This shaft takes up to 2 N m at 8,000 r/min from an engine's clutch and drives a greased steel wheel of 100 teeth, module 1.25, with its axis 75 mm away, at a fifth of the speed; 30 are needed a year. Measured up from the top of the lower bearing, the wheel's teeth lie at 5 to 15 mm, the upper bearing at 30.2 to 38.2 mm, and the clutch's socket, 14 mm deep for a 10 mm shaft with a flat 4 mm from its axis, begins at 72.4 mm with a 45° countersink 13 mm wide. Both bearings are 12 × 28 × 8 mm, the upper one already sits in a cover that is lowered over the shaft, the gear room is 33 mm across, and a 16 mm hole surrounds the shaft above the upper bearing.

A fifth of the speed with 100 teeth means 20 teeth here, and their 25 mm pitch circle gives the 75 mm centre distance. The tip circle of 27.5 mm clears the gear room.

The teeth are cut on the shaft itself, so no key weakens so small a gear. The force is 2 N m / 12.5 mm = 160 N, or about 40 N/mm² at the tooth root. Wear at 8,000 r/min matters more, so I use 42CrMo4 and harden the teeth by induction. They are 11.5 mm wide and overlap the wheel on both sides.

The lower journal is ground to 12.01 mm and pressed into its bearing. The upper one is 11.99 mm, so the cover slides on and no pressing force goes through the balls.

The 10 mm end is 13 mm long and leaves 1 mm in the socket, and the chamfered shoulder behind it stands 1 mm clear of the countersink, so the engine can't push on the bearings.

The part in CadQuery (millimetres):

```python
"""Pinion. Its axis is z, which points up; the top of the lower bearing lies at z = 36.6."""

from math import acos, cos, degrees, pi, radians, sin, tan
import cadquery as cq

FLAT_TUBE = (20, 40, 2)
LEAD_IN = 0.5
BEARING_FIT = 0.01
SLIP = 0.01
BEARINGS = {6001: (12, 28, 8, 17.1), 6004: (20, 42, 12, 27), 6200: (10, 30, 9, 16.4), 6201: (12, 32, 10, 18.4), 6807: (35, 47, 7, 39)}  # bore, outside, width, inner ring
BLADE_R = 1400
BLADE_T = 2.5
BLADE_GAP = 0.1
PLATE_T = 2
PLATE_R = BLADE_R + BLADE_T + BLADE_GAP
BACKBONE_R = PLATE_R + PLATE_T + FLAT_TUBE[0] / 2
MODULE = 1.25
PINION_TEETH = 20
BACKLASH = 0.1
CASE_Z = BACKBONE_R + FLAT_TUBE[0] / 2 - BLADE_R
CASE_FLOOR = 16
CASE_HIGH = 42
GEAR_WIDE = 10
SEAT_SINK = 4
JOURNAL_D = 12
SHOULDER_D = 15
PINION_TOP, PINION_END, PINION_NECK = 122, 13, 20
SHAFT_FLAT = 4


def sind(a):
    return sin(radians(a))


def cosd(a):
    return cos(radians(a))


def polar(r, a):
    return r * cosd(a), r * sind(a)


def gear(teeth, low, high):
    """Involute teeth of 20 degrees, the first on +x."""
    r = MODULE * teeth / 2
    base, root, tip = r * cosd(20), r - 1.25 * MODULE, r + MODULE
    roll = lambda radius: degrees(tan(acos(base / radius)) - acos(base / radius))
    half = lambda radius: degrees((pi * MODULE / 2 - BACKLASH / 2) / 2 / r) + roll(r) - roll(max(radius, base))
    radii = [root + (tip - root) * k / 5 for k in range(6)]
    step = 360 / teeth
    profile = cq.Workplane("XY", origin=(0, 0, low)).moveTo(*polar(root, -half(root)))
    for k in range(teeth):
        a = k * step
        profile = (
            profile
            .spline([polar(q, a - half(q)) for q in radii[1:]], includeCurrent=True)
            .threePointArc(polar(tip, a), polar(tip, a + half(tip)))
            .spline([polar(q, a + half(q)) for q in radii[-2::-1]], includeCurrent=True)
            .threePointArc(polar(root, a + step / 2), polar(root, a + step - half(root)))
        )
    return profile.close().extrude(high - low)


SEAT_DEEP = BEARINGS[6001][2]
TOP_JOURNAL_D = JOURNAL_D - SLIP  # the lightly loaded upper bearing is pressed into the cover, and slides over the pinion with it
GEAR_Z, GEAR_RISE = CASE_Z + CASE_FLOOR - SEAT_SINK, SEAT_SINK + 1
COVER_LOW = CASE_Z + CASE_HIGH
PINION_TEETH_Z = (GEAR_Z + GEAR_RISE - 0.5, GEAR_Z + GEAR_RISE + GEAR_WIDE + 1)
CLUTCH_LOW = PINION_TOP - PINION_END


def pinion_blank():
    r, shoulder, low, z1 = (JOURNAL_D + BEARING_FIT) / 2, SHOULDER_D / 2, GEAR_Z - SEAT_DEEP, PINION_TEETH_Z[1]
    upper = TOP_JOURNAL_D / 2
    return (
        cq.Workplane("XZ")
        .polyline([
            (0, low), (r - LEAD_IN, low), (r, low + LEAD_IN), (r, GEAR_Z),
            (shoulder, GEAR_Z), (shoulder, GEAR_Z + 0.5),
            (PINION_NECK / 2, GEAR_Z + 0.5), (PINION_NECK / 2, z1),
            (shoulder, z1), (shoulder, COVER_LOW),
            (upper, COVER_LOW), (upper, CLUTCH_LOW - LEAD_IN), (upper - LEAD_IN, CLUTCH_LOW),
            (5, CLUTCH_LOW), (5, PINION_TOP - LEAD_IN), (5 - LEAD_IN, PINION_TOP), (0, PINION_TOP),
        ])
        .close()
        .revolve(360, (0, 0, 0), (0, 1, 0))
    )


flat = (
    cq.Workplane("XY", origin=(SHAFT_FLAT, 0, CLUTCH_LOW))
    .box(6 - SHAFT_FLAT, 12, PINION_END, centered=(False, True, False))
)

result = pinion_blank().union(gear(PINION_TEETH, *PINION_TEETH_Z)).cut(flat)
```
